- Holds one small radio aerial upright beside the frame of an indoor vehicle.
- The aerial has a 6.4 mm threaded stem, and its nut and cable must be reachable from below. Its place along the vehicle should adjust by a few millimetres.
- It mounts on the flat outer face of a beam with two M6 screws, 62 mm apart on a level line 32 mm below the beam's top edge.
- The aerial's foot must stand at least 20 mm above that edge, and no more than 40 mm, to stay below the deck.
- It may reach 100 mm out from the beam.
- Load: the aerial's own weight and knocks from cables.
- 100 a year, for a shop without a welder.

A strip bent to an upside-down U does this in one piece without welding. I cut it from 3 mm S235 by laser, bend it and powder coat it.

The U is 102 mm wide, 80 mm high and 40 mm deep. The bends of its tabs hold it 6 mm off the beam, so it reaches 46 mm out, of the 100 mm allowed. Its top stands 28 mm above the beam's edge, inside the 20 to 40 mm allowed. Below it the U is open, so a hand reaches the aerial's nut and the cable drops straight down.

The lower half of each leg ends in a tab, 40 mm high, that turns inward and lies on the beam. The 6.6 mm screw holes are in these tabs, between the legs, and a driver reaches them straight from the front.

The slot in the top is 18 x 8 mm. It takes the 6.4 mm stem and lets it slide nearly 12 mm along the vehicle. All bends share an inside radius of 3 mm, one thickness, so one bending tool does them all.

The part in build123d (millimetres):

```python
"""Loop.  Its top is at y = 0 and its two tabs lie on z = 0."""

from build123d import *

CLEARANCE = {5: 5.5, 6: 6.6, 8: 9, 10: 11}
LOOP_W = 102
LOOP_DEEP = 40
LOOP_H = 80
LOOP_T = 3
LOOP_R = 3
LOOP_SLOT = (18, 8)
LOOP_TAB, LOOP_TAB_H, LOOP_SCREW = 30, 40, 20
LOOP_SCREW_X = LOOP_W / 2 - LOOP_SCREW


def face(origin, normal):
    """The place of a hole or a screw: Z points out of the material."""
    return Plane(origin, z_dir=normal).location


def on_back(spots, z):
    return [face((x, y, z), (0, 0, -1)) for x, y in spots]


def turned(outline):
    """A body of revolution about Z, from its (radius, z) corners."""
    with BuildPart() as body:
        with BuildSketch(Plane.XZ):
            Polygon(*outline, align=None)
        revolve(axis=Axis.Z)
    return body.part


def stepped(*steps):
    """A hole as a solid: (diameter, depth) for each step, from z = 0 downward."""
    outline, z = [(0, 0)], 0
    for d, depth in steps:
        outline += [(d / 2, -z), (d / 2, -depth)]
        z = depth
    return turned(outline + [(0, -z)])


def holes(hole, places):
    return [place * hole for place in places]


BASE = (Align.CENTER, Align.MIN)


def level(y):
    """A sketch plane at height y that looks down: its x and y are the part's x and z."""
    return Plane((0, y, 0), x_dir=(1, 0, 0), z_dir=(0, -1, 0))


bend, half = LOOP_R + LOOP_T, LOOP_W / 2
with BuildPart() as loop:
    with BuildSketch(Plane.XY.offset(bend)) as arch:
        for inset, mode in ((0, Mode.ADD), (LOOP_T, Mode.SUBTRACT)):
            with Locations((0, -LOOP_H)):
                Rectangle(LOOP_W - 2 * inset, LOOP_H - inset, align=BASE, mode=mode)
        fillet(arch.vertices().group_by(Axis.Y)[1], LOOP_R)
        fillet(arch.vertices().group_by(Axis.Y)[-1], bend)
    extrude(amount=LOOP_DEEP)
    with BuildSketch(level(LOOP_TAB_H - LOOP_H)):  # tabs
        with BuildLine():
            FilletPolyline((half - LOOP_TAB, 0), (half, 0), (half, 2 * bend), radius=bend)
            FilletPolyline((half - LOOP_TAB, LOOP_T), (half - LOOP_T, LOOP_T), (half - LOOP_T, 2 * bend), radius=LOOP_R)
            Line((half - LOOP_TAB, 0), (half - LOOP_TAB, LOOP_T))
            Line((half, 2 * bend), (half - LOOP_T, 2 * bend))
        make_face()
        mirror(about=Plane.YZ)
    extrude(amount=LOOP_TAB_H)
    with BuildSketch(level(0)), Locations((0, bend + LOOP_DEEP / 2)):
        SlotOverall(*LOOP_SLOT)
    extrude(amount=LOOP_T, mode=Mode.SUBTRACT)
    add(holes(stepped((CLEARANCE[6], LOOP_T)), on_back([(s * LOOP_SCREW_X, LOOP_TAB_H / 2 - LOOP_H) for s in (-1, 1)], 0)), mode=Mode.SUBTRACT)

result = loop.part
```
